A brake caliper slides on two greased pins, and each needs a cover over the gap between the carrier and the pin's head. Start from the carrier's face. A 15 mm spigot stands 5 mm out of it, with a neck 13.5 mm in diameter and 2.5 mm wide right at the face. The pin's neck is 11.5 mm in diameter and 2.5 mm wide, between a 13 mm collar and a 19 mm flange; that flange is 28 mm from the face as assembled. On the car the distance runs from 19 mm with new pads to 32 mm with worn ones. The pins' shanks are up to 9.9 mm thick. The caliper's flank passes 13.5 mm from the pin's axis. Expect salt water, grit, grease and brake heat. We need 80,000 a year.

Two folds are enough for this travel. Their four flanks are about 5 mm long each, and with the two ends they unroll to nearly 33 mm, just over the 32 mm needed. Pushed together, cuffs and flanks take about 18 mm, just under the 19 mm available. The crests are 22 mm across as moulded, so they clear the caliper's flank by 2.5 mm. Pushed together they spread: flanks 5 mm long, lying flat from valleys 8 mm off the axis, reach 13 mm at most and still clear it by 0.5 mm.

Each end is a cuff with an inward bead that fills its neck. The beads are moulded 0.4 mm small a side, with bores of 12.7 and 10.7 mm, so they grip without a clip. Behind the bead the cuff opens to 16.4 mm inside and clears the spigot.

I choose EPDM, pressed between two mould halves round a core. It stands salt water and brake heat but swells in mineral grease, so the pins must have silicone grease. The wall stays thin, 1.2 to 1.4 mm, so the moulding can stretch off the core, and the corners are rounded where it folds.

The model, in CadQuery:

```python
"""Bellows."""

import cadquery as cq

EAR_FRONT = 14
SEAT_X = -22.5
SPIGOT_NECK = 13.5
BEAD_W = 2.5
GUIDE_HEX = 6.5
GUIDE_FLANGE = 2
GUIDE_NECK = 11.5
BELLOWS_L = EAR_FRONT - GUIDE_HEX - GUIDE_FLANGE - SEAT_X


def blended(corners):
    """An outline from its corners (u, v, radius)."""
    points = [(u, v) for u, v, _ in corners]
    outline = cq.Sketch().polygon([*points, points[0]])
    for u, v, radius in corners:
        outline = outline.reset().vertices(cq.selectors.NearestToPointSelector((u, v, 0))).fillet(radius)
    return outline.reset()


def turned(profile):
    """A body of revolution about z from its corners (radius, z, blend)."""
    return cq.Workplane("XZ").placeSketch(blended(profile)).revolve(360, (0, 0, 0), (0, 1, 0))


cuff, wall, bead, grip = 9.6, 1.4, BEAD_W - 0.1, 0.4
outside = [(cuff, 0, 1.5), (cuff, 5.5, 1.5), (8, 6.5, 0.5), (11.3, 10.3, 1)]
inside = [(cuff - wall, bead, 0.5), (cuff - wall, 4.7, 0.5), (6.2, 6.3, 1), (9.6, 10.3, 0.5)]


def far_end(corners):
    return [(r, BELLOWS_L - z, blend) for r, z, blend in reversed(corners)]


def lip(d):
    return [(d / 2 - grip, 0, 0.5), (d / 2 - grip, bead, 0.5)]


bore = [*lip(SPIGOT_NECK), *inside, (6.4, BELLOWS_L / 2, 1.5), *far_end(lip(GUIDE_NECK) + inside)]

result = turned([*outside, (8.1, BELLOWS_L / 2, 0.5), *far_end(outside), *reversed(bore)])
```
